Thirty times a year, an M5 air fitting has to be made airtight where its stud passes through a 5.2 mm hole in a soft film 0.25 mm thick. This seal sits on the stud inside the airbag, between the film and a flat washer of 10 mm outside diameter and 1 mm thickness, which a 2.5 mm nut draws up; the stud is 5.3 mm long from the fitting's face, a hexagon 8 mm across flats that bears on the film from outside. The bag holds up to 250 kPa in its proof test, and some bags are also sucked down to 20 kPa below the room's pressure.

Film, washer and nut take 3.75 mm of the 5.3 mm stud, so 1.55 mm is left for the squeezed seal. A 1.5 mm rubber sheet, squeezed by a fifth to 1.2 mm, fits and leaves the nut fully on its thread.

EPDM rubber is soft enough to follow the film. A plain ring can be laser-cut from sheet, so thirty a year need no mould.

The bore is 4.8 mm, slightly under the M5 stud, so the ring grips the thread and stays in place while the nut goes on. The outside diameter of 10 mm matches the washer, which presses the whole ring. On the film's other side only the fitting's hexagon backs it, so the film is clamped in an unbroken band round the hole's edge, 1.4 mm wide at the hexagon's flats and 2 mm at its corners.

CAD program (CadQuery, mm):

```python
"""Connector seal. It grips the stud, and the nut squeezes it by a fifth against the inside of the bladder."""

import cadquery as cq

SEAL_ID = 4.8
SEAL_OD = 10
SEAL_T = 1.5

result = cq.Workplane("XY").circle(SEAL_OD / 2).circle(SEAL_ID / 2).extrude(SEAL_T)
```
